A quarter-turn lock holds a cabinet door shut by a cam behind a fixed keeper. Design the cam. The datum is the spindle's axis with the door locked: x toward the keeper, y up.

- Spindle end: 8 mm square and 2.5 mm long. A washer and an M6 bolt close it off.
- Keeper: a plate on edge, from x 45 to 47. The cam swings up through 90° from below, climbs the keeper's 8.6° ramp and comes to rest in a throat 4.7 mm deep, between y -8 and 17.
- Unlocked, the cam must stay clear of the keeper.
- The door's edge lip begins at x 57.5.
- An 80 N tug at the door's edge puts 85 N on the cam at the keeper, along the spindle's direction.
- Indoor air; the cam slides on painted steel.
- 400 a year.

The tug tries to bend the cam out of its plane, so thickness and the width left beside the spindle hole decide its strength. The plate is 2.5 mm thick, as long as the spindle's square, and goes into the 4.7 mm throat with room to spare.

The weakest section runs through the 8.2 mm square hole. The hub is 36 mm high there, which leaves 27.8 mm of metal, or 29 mm³. The load gives 85 N x 46 mm = 3.9 N m, hence 135 MPa. S355 has 2.6 times that.

The tongue is 21 mm wide and reaches x 57: 10 mm past the keeper, and 0.5 mm short of the door's lip. With the cam turned down, the hub reaches only 22 mm toward the keeper.

The outline is laser cut flat, tumbled and zinc plated. The rounded tail and two 3 mm holes suit locking rods, which this door does not use.

CAD program (FreeCAD, mm):

```python
"""Lock cam. A three-point cam, used without rods; its tongue points along x when locked."""

import FreeCAD as App
import Part
from FreeCAD import Vector

SEAM = 0.2
SPINDLE_SQUARE = 8
CAM_THICK = 2.5
CAM_REACH, CAM_TAIL, CAM_TONGUE, CAM_LOW, CAM_HIGH = 57, 51, 21, -14, 22
CAM_SHOULDER, CAM_CROWN = 31, 24
CAM_ROD_HOLES, CAM_ROD_D = [(-45, -3.5), (18, 16)], 3

top, round_end = CAM_LOW + CAM_TONGUE, CAM_TONGUE / 2 - CAM_TAIL
points = [Vector(x, y, 0) for x, y in [
    (round_end, CAM_LOW), (CAM_REACH, CAM_LOW), (CAM_REACH, top), (CAM_SHOULDER, top), (CAM_CROWN, CAM_HIGH),
    (-CAM_CROWN, CAM_HIGH), (-CAM_SHOULDER, top), (round_end, top)]]
tail = Part.Arc(points[-1], Vector(-CAM_TAIL, CAM_LOW + CAM_TONGUE / 2, 0), points[0]).toShape()
plan = Part.Wire(Part.makePolygon(points).Edges + [tail])
cam = Part.Face(plan).extrude(Vector(0, 0, CAM_THICK))


def upright_edges(shape):
    """The edges whose middle lies at half the thickness."""
    return [e for e in shape.Edges if abs(e.CenterOfMass.z - CAM_THICK / 2) < 0.01]


cam = cam.makeFillet(5, [e for e in upright_edges(cam) if e.CenterOfMass.y > CAM_HIGH - 0.01])
cam = cam.makeFillet(2, [e for e in upright_edges(cam) if e.CenterOfMass.x > CAM_REACH - 0.01])

square = SPINDLE_SQUARE + SEAM
cam = cam.cut(Part.makeBox(square, square, CAM_THICK + 2, Vector(-square / 2, -square / 2, -1)))
for x, y in CAM_ROD_HOLES:
    cam = cam.cut(Part.makeCylinder(CAM_ROD_D / 2, CAM_THICK + 2, Vector(x, y, -1)))

result = cam
Part.show(result)
```
